Connects a pipette's handle to its lower part and carries the volume-setting nut. Heights from the handle's foot, on the main axis.
- Handle: floor from 4 to 6.5 mm, with a 17.7 mm hole. The oval room under it is about 21.5 mm wide, 10 mm to the front and, where the cover closes it, 20.6 mm to the back at the foot and 21 mm at the floor.
- Two 2.2 mm screws from below, 8.4 mm behind the axis and 7.65 mm to each side; heads 4.2 × 1.8 mm.
- Counter frame: socket 12.74 mm, from 34.5 to 37.5 mm.
- Brass nut: 11.5 mm outside, knurled, from 13.25 to 20.25 mm. It may not shift.
- Setting screw: head 9.2 mm, lands on the nut. Its rubber ring (1.5 mm cord on a 7.2 mm groove) travels from 22.75 to 35 mm and wants 10 to 15% squeeze.
- Below: tip holder with a 14.2 mm spigot, seated at −11.5 mm; clamping nut M18 × 1.
- Ejector rod, 4 mm, 14.5 mm behind; its 5.8 mm spring stands at 4 mm.
- Cover: closes the handle's back. Its two snap beads catch in the flange's sides, 12 to 13.2 mm behind the axis, from 0 to 2.5 mm; crests 7.95 mm to each side.
- Loads: 45 N down, 50 N up. Steam at 121 °C. 20,000 a year.

The setting nut, the ring's bore and the tip holder's seat must share one axis, so I put them in one piece, moulded in PP-GF30 round the brass nut. Shoulders with a 9.4 mm bore hold the nut from above and below; the screw's 9.2 mm head still passes the upper one.

The ring's bore is 9.8 mm: it leaves 1.3 mm for a 1.5 mm cord, 13% squeeze. It is moulded small and bored parallel, because a drafted bore would change the drag along the travel.

An oval flange fills the room under the handle's floor, so the 50 N push from the tip goes straight into the floor. The 45 N pull goes into the two screws, whose heads sit in pockets 1.6 mm deep. A hole in the flange guides the ejector rod, and the spring stands around it.

The 12.8 mm spigot presses into the frame. The threaded stub has a 14.4 mm bore for the holder. A flat on the flange's back keeps the gate's stub off the neighbouring cover.

The model, in FreeCAD:

```python
"""Body."""

import FreeCAD as App
import Part
from FreeCAD import Vector
from math import pi

PLAY = 0.12  # a side, between mouldings
GATE_FLAT = 0.55  # on a flange's rim: room for the gate's vestige
PITCH = 1.25
TURNS = 9
OVER = 0.4  # turns past 1 and 10 µL before the screw stops: the room for calibration
WIDEST_X = 2
INSIDE = [(-3, 10.65, 9.8, 20.4), (12, 10.85, 10.2, 21.6), (38, 11.15, 10.8, 23.9), (52, 11.3, 11, 24.7), (65, 11.45, 11.2, 24.95),
          (82, 11.65, 11.45, 25.2), (88, 11.7, 12, 25.25), (92.5, 11.75, 15.2, 25.3), (94.8, 11.8, 22, 25.35), (96, 11.83, 27, 25.4),
          (99, 11.87, 28.2, 25.45), (125, 12.15, 28.6, 25.8)]
BASE_H = 4
FLOOR_T = 2.5
TIES, TIE_SCREW, TIE_Z = [(8.4, 7.65), (8.4, -7.65)], (2.2, 13, 4.2, 1.8), 1.8  # screws through flange and floor
BEAD_W, BEAD_H = 1.2, 2.5
BEADS = [(13.2, 7.95, 0), (19.4, 6.8, 62.5)]  # the cover's snap beads, of which the first pair catches in the flange: x of the catch, y of the crest, z of the lower end
HOLDER_Z = -117.5
FLANGE_AT = 104
FLANGE_T = 2
STUB_D = 18
STUB_BORE = 14.4
STUB_Z = HOLDER_Z + FLANGE_AT + FLANGE_T
FRAME_Z = 37.5
BARREL_D, SPIGOT_D, SPIGOT_H, FRICTION_BORE = 17.6, 12.8, 3, 9.8  # the body in the handle's floor, in the frame, and round the friction ring
SCREW_L = 25
HEAD_H = 5
SCREW_Z = FRAME_Z - OVER * PITCH - SCREW_L
BUSH_D, BUSH_H, BUSH_LIP_D = 11.5, 7, 9.4  # the volume nut, and the body's shoulders over and under it
BUSH_Z = SCREW_Z + SCREW_L - HEAD_H - (TURNS + OVER) * PITCH - BUSH_H
EJECT_X = 14.5
EJECT_D = 4


def inside(z, play):
    """Half width, front and back of the handle's inside at a height, less the play."""
    a, b = next((a, b) for a, b in zip(INSIDE, INSIDE[1:]) if z <= b[0])
    return [p + (q - p) * (z - a[0]) / (b[0] - a[0]) - play for p, q in zip(a[1:], b[1:])]


def oval(z, half, front, back):
    """A section of the handle: two half ellipses."""
    centre = Vector(WIDEST_X, 0, z)
    halves = []
    for start, reach in ((pi / 2, front + WIDEST_X), (-pi / 2, back - WIDEST_X)):
        ellipse = Part.Ellipse(centre, reach, half)
        halves.append(Part.ArcOfEllipse(ellipse, start, start + pi).toShape())
    return Part.Wire(halves)


def filling(*levels):
    """A slab that fills the handle: each level is a height and the play there."""
    return Part.makeLoft([oval(z, *inside(z, play)) for z, play in levels], True, True)


def turned(*points):
    """A solid of revolution about Z from (radius, height) points."""
    outline = [Vector(r, 0, z) for r, z in points]
    face = Part.Face(Part.makePolygon(outline + outline[:1]))
    return face.revolve(Vector(0, 0, 0), Vector(0, 0, 1), 360)


seat, top, lip, bore = BUSH_Z + BUSH_H, FRAME_Z - 0.3, BUSH_LIP_D / 2, FRICTION_BORE / 2

body = filling((0.2, PLAY), (BASE_H, PLAY))
gate_x = inside(BASE_H, PLAY)[2] - GATE_FLAT
body = body.cut(Part.makeBox(5, 40, BASE_H + 2, Vector(gate_x, -20, -1)))  # keeps the gate off the cover

x, y, z = BEADS[0]
for side in (1, -1):
    size = Vector(BEAD_W + 0.2, 2.2, BEAD_H + 0.5)
    centre = Vector(x - BEAD_W / 2, side * (y + 1), z + BEAD_H / 2)
    body = body.cut(Part.makeBox(size.x, size.y, size.z, centre - size * 0.5))

# the screws' heads lie in pockets that are open to the sides
r = TIE_SCREW[2] / 2 + PLAY
for x, y in TIES:
    side = 1 if y > 0 else -1
    a, b = Vector(x - r, y, 0), Vector(x + r, y, 0)
    c, d = Vector(x + r, 2 * y, 0), Vector(x - r, 2 * y, 0)
    pocket = Part.Wire([
        Part.Arc(a, Vector(x, y - side * r, 0), b).toShape(),
        Part.LineSegment(b, c).toShape(),
        Part.LineSegment(c, d).toShape(),
        Part.LineSegment(d, a).toShape(),
    ])
    body = body.cut(Part.Face(pocket).extrude(Vector(0, 0, TIE_Z)))
    body = body.cut(Part.makeCylinder(TIE_SCREW[0] / 2 + PLAY, BASE_H, Vector(x, y, 0)))

barrel = turned(
    (0, STUB_Z), (STUB_D / 2 - 0.6, STUB_Z), (STUB_D / 2, STUB_Z + 0.6), (STUB_D / 2, 1), (BARREL_D / 2, BASE_H),
    (BARREL_D / 2, BASE_H + FLOOR_T), (8.6, BUSH_Z - 1), (7.7, BUSH_Z + 2), (7.6, seat + 1), (6.7, seat + 3),
    (SPIGOT_D / 2, FRAME_Z - SPIGOT_H), (SPIGOT_D / 2, top - 0.4), (SPIGOT_D / 2 - 0.2, top), (0, top))
body = body.fuse(barrel).removeSplitter()

# piston room, the moulded-in volume nut between two shoulders, parallel bore for the friction ring
room = turned(
    (0, STUB_Z), (STUB_BORE / 2, STUB_Z), (6.9, BUSH_Z - 3.5), (lip, BUSH_Z - 1.2), (lip, BUSH_Z), (BUSH_D / 2, BUSH_Z),
    (BUSH_D / 2, seat), (lip, seat), (lip, seat + 0.8), (bore, seat + 1), (bore, top - 0.8), (bore + 0.35, top), (0, top))
body = body.cut(room)

body = body.cut(Part.makeCone(EJECT_D / 2 + 0.1, EJECT_D / 2 + 0.15, BASE_H, Vector(EJECT_X, 0, 0)))

result = body.removeSplitter()
Part.show(result)
```
